Behind a transformer's drain valve a second closure is needed, so that a leaking or wrongly opened gate spills no oil. It bolts to the valve's outer flange, which is 130 square with a 50 bore and four M12 bolts on a 125 circle, on the diagonals, and it presses a 3 mm rubber gasket, 128 square with a 55 opening, down to 2.5. Oil can stand behind it at 48 kPa; it lives in rain, is taken off by hand whenever the tank is drained, and 200 are needed a year.

The blank must seal and be easy to take off and refit. A flat plate does both: S235, 126 square and 8 thick, with no opening in the middle.

Pressure hardly loads it, as 48 kPa on a 55 opening is only 114 N. The thickness is there for stiffness: the bolts stand 88 apart, and the plate has to keep the gasket squeezed between them as well as beside them.

Four 14 holes clear the M12 bolts. They are wider than the plate is thick, so the laser cuts them together with the outline. The corners have a radius of 18, which runs nearly concentric with the holes and leaves about 12 of steel round each.

The piece is tumbled, because it is handled, and then zinc-plated, since paint would chip under the bolt heads each time it came off.

The model, in build123d:

```python
"""Drain blank."""

from math import cos, radians, sin
from build123d import *

CLEAR = {5: 5.5, 6: 6.6, 8: 9, 10: 11, 12: 14, 16: 18, 20: 22}
FLANGE_CIRCLE = 125
FLANGE_R = 18
BLANK_T = 8
BLANK_W = 126


def polar(r, angle):
    return r * cos(radians(angle)), r * sin(radians(angle))


def four_on(circle):
    return [polar(circle / 2, a) for a in (45, 135, 225, 315)]


def plate(w, h, t, holes=(), corner=0):
    """A plate on z = 0, with holes as (x, y, diameter)."""
    with BuildPart() as part:
        with BuildSketch():
            RectangleRounded(w, h, corner) if corner else Rectangle(w, h)
            for x, y, d in holes:
                with Locations((x, y)):
                    Circle(d / 2, mode=Mode.SUBTRACT)
        extrude(amount=t)
    return part.part


w = BLANK_W
t = BLANK_T
circle = FLANGE_CIRCLE
bore = 0
bolt_hole = CLEAR[12]

result = plate(w, w, t, [(x, y, bolt_hole) for x, y in four_on(circle)] + ([(0, 0, bore)] if bore else []), FLANGE_R)
```
